A rod seal in a small air cylinder needs a backing ring. The seal is a U-cup, 6 x 9 x 2.5 mm, and its heel lies flush with the outer end of the rod's bearing cover, 4.4 mm inside the cylinder's front face. A circlip's inner face lies at 2.9 mm. The ring fills the space between them in a 17 mm hole.

A ground stainless rod, 5.96 mm across, slides through the middle and should not touch it. The ring passes all the thrust on cover and seal to the circlip: 181 N at the proof pressure of 10.5 bar. It is dropped in by hand from the front. The place is indoors, with a little grease. Make 1,500 a year.

The gap from 2.9 to 4.4 mm fixes the thickness at 1.5 mm. The free choices are the hole, the outside fit and the material.

The hole is 6.5 mm. That leaves 0.27 mm all round the rod, so the ring stays off it, yet it covers nearly the whole heel of the U-cup and gives pressure little gap to push rubber into. The outside is 16.9 mm, a loose fit in the 17 mm hole, with a 0.3 mm chamfer on the rim that enters first, so that it drops in without catching.

I turn it from C360 brass bar, drill it and part it off. Brass cuts cleanly, needs no coating indoors, and is softer than the stainless rod should the two ever touch. The side toward the seal is cut first, so the parting mark faces the circlip.

The part in build123d (millimetres):

```python
"""Seal washer."""

from build123d import *

LEAD = 0.3  # lead-in chamfer
MOUTH_D = 17
HEAD_D = MOUTH_D - 0.1
WASHER_T, WASHER_HOLE = 1.5, 6.5
ABOVE = (Align.CENTER, Align.CENTER, Align.MIN)

with BuildPart() as washer:
    Cylinder(HEAD_D / 2, WASHER_T, align=ABOVE)
    chamfer(washer.edges().sort_by(Axis.Z)[0], LEAD)
    Hole(WASHER_HOLE / 2)

result = washer.part
```
